- Keeps swimmers' fingers out of a small thruster's inlet: the 5.6 mm child's finger of IEC 61032 must not pass.
- Water must still reach a Ø60 propeller that gives 9 N.
- Datum: front face of the duct, on its axis.
- The duct's mouth is Ø66 and its outside Ø82. Its front edge is stepped to Ø79 for 2 mm.
- Four Ø1.7 pilot holes, 9.5 deep, on Ø73 at 45° to the upright, for 2.2 x 16 tapping screws.
- The propeller's nose comes within 3 mm behind datum.
- Comes off for clearing weed.
- 100 a year, fresh water.

Round rings follow the flow and give one gap to control. Five of them, each 1.2 mm thick, leave 4.8 mm between neighbours and to the rim, 0.8 under the finger. Four 2 mm vanes cross at the centre and close the smallest ring's hole. About three quarters of the mouth stays open.

Such thin rings need depth, so everything is 8 mm long in the flow. Their front edges are rounded to let water in and weed slide off. The back is flat at the duct's face, clear of the propeller's nose.

A rim from Ø66 to Ø82 continues the duct. Its 1.8 mm skirt drops over the duct's step with 0.25 mm to spare all round, and centres the part. The screws pass through the rim in line with the vanes, and reach 8 mm into the duct.

It is sintered PA12, built flat, because no tool is worth making for a hundred.

The model, in CadQuery:

```python
"""Grille."""

import math
import cadquery as cq

PLAY = 0.5
NOZZLE_R = 41
LIP_R = 33
REBATE_R = 39.5
GRILLE_T, GRILLE_SCREW_R, VANES = 8, 36.5, 4
GRILLE_RINGS, GRILLE_GAP, RING_T = 5, 4.8, 1.2  # no gap passes the 5.6 mm child's finger of IEC 61032


def polar(r, bearing):
    return r * math.cos(math.radians(bearing)), r * math.sin(math.radians(bearing))


def circle_of(r, count, start=0, centre=(0, 0)):
    return [tuple(c + v for c, v in zip(centre, polar(r, start + 360 * k / count))) for k in range(count)]


GRILLE_SCREWS = circle_of(GRILLE_SCREW_R, VANES, 45)


def ring(inner_r, outer_r, rounding):
    """A ring hanging below z = 0, its bottom edges rounded."""
    return (
        cq.Workplane("XY")
        .circle(outer_r)
        .circle(inner_r)
        .extrude(-GRILLE_T)
        .faces("<Z")
        .edges()
        .fillet(rounding)
    )


skirt_r = REBATE_R + PLAY / 2
skirt = cq.Workplane("XY").circle(NOZZLE_R).circle(skirt_r).extrude(1.8)
part = ring(LIP_R, NOZZLE_R, 1).union(skirt)

for k in range(1, GRILLE_RINGS + 1):
    r = LIP_R - k * (GRILLE_GAP + RING_T)
    part = part.union(ring(r, r + RING_T, 0.5))

vane = (
    cq.Workplane("XY")
    .box(LIP_R + 1.5, 2, GRILLE_T, centered=(False, True, False))
    .translate((0, 0, -GRILLE_T))
)
for k in range(VANES):
    part = part.union(vane.rotate((0, 0, 0), (0, 0, 1), 45 + 360 * k / VANES))

part = part.cut(cq.Workplane("XY").pushPoints(GRILLE_SCREWS).circle(1.3).extrude(-(GRILLE_T + 1)))

result = part
```
